A triangular adhesive warning sign with 80 mm sides needs a flat backing behind each mast of a packaging machine. The mast is a painted steel tube with a rear face 120 mm wide, and the sign's middle must lie 45 mm outboard of that face's centre line. Nothing else is near. The backing carries no load beyond an occasional knock, stays on for the machine's life, and must have no sharp corners at the free edge. With two masts on each of 25 machines, the yearly number is 50.

The sign's middle is only 15 mm inside the mast's edge, so part of the triangle would hang in the air without a plate. I use 3 mm S235, laser-cut, 106 mm wide and 76 mm high. It overlaps the mast by 68 mm, enough for a weld, and stands 38 mm past its edge.

A triangle with 80 mm sides is 69 mm high and fits inside this outline. The plate follows it roughly: the sides rise straight for 12 mm, then slope to a top 20 mm wide. All corners have 4 mm radius for the sake of passing hands.

Welding suits a part that never comes off and saves holes in the mast. The plate is painted with the mast before the sign is stuck on.

The model, in CadQuery:

```python
"""Sign plate. The origin is the middle of its lower edge, at half thickness: 45 mm outboard of the mast's centre line and 1.5 mm behind its rear face. z is up."""

import cadquery as cq

SIGN = (106, 3, 76)

w, t, h = SIGN
sign = (
    cq.Workplane("XZ")
    .polyline([(-w / 2, 0), (w / 2, 0), (w / 2, 12), (10, h), (-10, h), (-w / 2, 12)])
    .close()
    .extrude(t / 2, both=True)
    .edges("|Y")
    .fillet(4)
)

result = sign
```
